- Stations run back from the front end, in mm.
- 0 to 6: wave generator, bore 27 H6, driven with up to 1.2 N m; thrust up to 147 N.
- Lip seal for a 30 mm shaft, lips at 10.4 and 13.5; grease in front.
- Two ball bearings, 30 × 42 × 7, front faces at 15 and 64.5. The front one is fitted from the front, the rear one from the rear.
- 31 to 51: magnet ring, bore 33, bonded.
- 74.5 to 84: brake hub, bore 28, with a 2 mm keyway at 0°; 1 N m.
- 84 to 92.5: encoder ring, bore 28, with M2.5 set screws at 89.6, at 0° and 90°. It must come off for service.
- Through the middle: a cable tube with a 21.5 mm collar, slid in from the front.
- Speed: 2,525 rpm.
- Function: rotor shaft of a hollow robot joint, 3,000 a year.

Torque is only 1.2 N m, so the parts on and in the shaft set its sizes. A 23 mm bore lets the tube's collar pass with 0.75 on each side. Under the wave generator that leaves a 2 mm wall.

The diameters rise from both ends to a 35 mm collar between front bearing and magnets, so every part slides on from its own side, and bearings, magnets and brake hub each meet a shoulder. The nose is 27.04, a press fit that needs no key in the thin wall.

The seal runs at 264 rad/s × 0.01495 m = 3.9 m/s, so its track is hardened to 52 HRC and ground. It is 29.9 ± 0.02 across, 0.1 below the journal, so the front bearing, with its 30 mm bore, passes over it without a scratch. It is no smaller because a 30 mm lip seal is made for an h11 shaft, 29.87 to 30: a track of 29.8 would be 0.07 too small, and the lips would press less than they should. A cone in front leads the seal on.

At the tail, a keyway 1.2 deep leaves 1.3 mm of wall and drives the brake. Two flats keep set-screw burrs below the surface, so the encoder ring comes off. The shaft is turned from 42CrMo4 tube, and journals and seats are ground after hardening.

The model, in CadQuery:

```python
"""Motor shaft. Hollow shaft for wave generator, magnet ring, brake disc and encoder ring.

The front end lies on z = 0 and the shaft runs toward -z. A name that ends in _AT is a station on the axis, measured from
the joint's output face, which lies 22 in front of the shaft.
"""

import math
import cadquery as cq

SLIP = 0.04  # play of a rear pilot or a bonded seat, taken off the spigot
SNUG = 0.02  # play of a hub or bearing ring that slides or is bonded: g5 shaft, G6 bore
TIGHT = 0.01  # bearing seats, and every pilot between wave generator and circular spline, so that no play takes the gear off centre: grade 5 if ground, 6 if turned
CAM_TIGHT = 0.04
EDGE = 0.3  # edge break
LEAD_IN = 0.5
SENSOR_T = 14
RING_AT = -SENSOR_T
RING_W = 19.5
TEETH_AT = -15
CAM_L = 13
CAM_BORE = 27
CAM_WEB_T = 1
TUBE_SEAL_AT = -21
PLATE_AT = RING_AT - RING_W
PLATE_T = 9
HOUSING_AT, HOUSING_L = PLATE_AT - PLATE_T, 47.5
STACK_AT = -53
ROTOR_BORE = 33
JOURNAL_D = 30
BALL_W = 7
FRONT_BEARING_AT = -37
REAR_BEARING_AT = -86.5
TRACK_D, TRACK_AT = JOURNAL_D - 0.1, -31.3  # ground to 29.88 to 29.92: within the seal's h11, and the front bearing passes over the track without touching it
SHAFT_AT, SHAFT_BORE, SHAFT_END_D, SHAFT_COLLAR_D = TUBE_SEAL_AT - CAM_WEB_T, 23, 28, 35
KEY_W, KEY_L, KEYWAY_DEEP, KEY_AT = 2, 8, 1.2, -101.5
SET_FLAT_DEEP = 0.2
SET_FLAT_W = 4
SHIELD_AT = HOUSING_AT - HOUSING_L
SHIELD_T = 6
COVER_PILOT_H = 1
BRAKE_AT = SHIELD_AT - SHIELD_T - COVER_PILOT_H
BRAKE_L = 13
BRAKE_HUB_AT = -96.5
BRAKE_BACK_AT = BRAKE_AT - BRAKE_L
READER_CHIP = 1
READER_SPACER = 6
READER_AT = BRAKE_BACK_AT - READER_SPACER  # front of the board that reads the encoder ring
CODE_GAP = 0.5
MOTOR_SET_AT = -111.6
MOTOR_SET_ANGLES = (0, 90)
SHAFT_END_AT = READER_AT + READER_CHIP + CODE_GAP


def broken(corners):
    """The points (r, z) of a section whose corners (r, z, chamfer) are chamfered."""
    points = []
    for before, (r, z, *cut), after in zip(corners[-1:] + corners, corners, corners[1:] + corners):
        if not cut:
            points.append((r, z))
            continue
        for other in (before, after):
            share = cut[0] / math.dist((r, z), other[:2])
            points.append((r + (other[0] - r) * share, z + (other[1] - z) * share))
    return points


def set_flat(d, z, angle):
    """Cutter of a flat for a set screw on a diameter d."""
    return (
        cq.Workplane("XY")
        .box(1, d, SET_FLAT_W, centered=(False, True, True))
        .translate((d / 2 - SET_FLAT_DEEP, 0, z))
        .rotate((0, 0, 0), (0, 0, 1), angle)
    )


SHAFT_NOSE_D, SHAFT_JOURNAL_D, ROTOR_SEAT_D, SHAFT_TAIL_D = CAM_BORE + CAM_TIGHT, JOURNAL_D + TIGHT, ROTOR_BORE - SLIP, SHAFT_END_D - SNUG
SHAFT_SECTION = [(d / 2, station - SHAFT_AT, *cut) for d, station, *cut in [  # the cone behind the nose leads the shaft seal on
    (SHAFT_BORE, SHAFT_AT, EDGE), (SHAFT_NOSE_D, SHAFT_AT, EDGE), (SHAFT_NOSE_D, TEETH_AT - CAM_L), (TRACK_D, TRACK_AT), (TRACK_D, FRONT_BEARING_AT + LEAD_IN),
    (SHAFT_JOURNAL_D, FRONT_BEARING_AT), (SHAFT_JOURNAL_D, FRONT_BEARING_AT - BALL_W), (SHAFT_COLLAR_D, FRONT_BEARING_AT - BALL_W, EDGE), (SHAFT_COLLAR_D, STACK_AT, EDGE),
    (ROTOR_SEAT_D, STACK_AT), (ROTOR_SEAT_D, REAR_BEARING_AT, EDGE), (SHAFT_JOURNAL_D, REAR_BEARING_AT), (SHAFT_JOURNAL_D, BRAKE_HUB_AT, EDGE),
    (SHAFT_TAIL_D, BRAKE_HUB_AT), (SHAFT_TAIL_D, SHAFT_END_AT, EDGE), (SHAFT_BORE, SHAFT_END_AT, EDGE)]]

shaft = cq.Workplane("XZ").polyline(broken(SHAFT_SECTION)).close().revolve(360, (0, 0), (0, 1))

keyway = (  # DIN 6885 keyway
    cq.Workplane("YZ")
    .workplane(offset=SHAFT_END_D / 2 - KEYWAY_DEEP)
    .center(0, KEY_AT - SHAFT_AT)
    .slot2D(KEY_L, KEY_W, 90)
    .extrude(KEY_W)
)
shaft = shaft.cut(keyway)

for angle in MOTOR_SET_ANGLES:
    shaft = shaft.cut(set_flat(SHAFT_END_D, MOTOR_SET_AT - SHAFT_AT, angle))

result = shaft
```
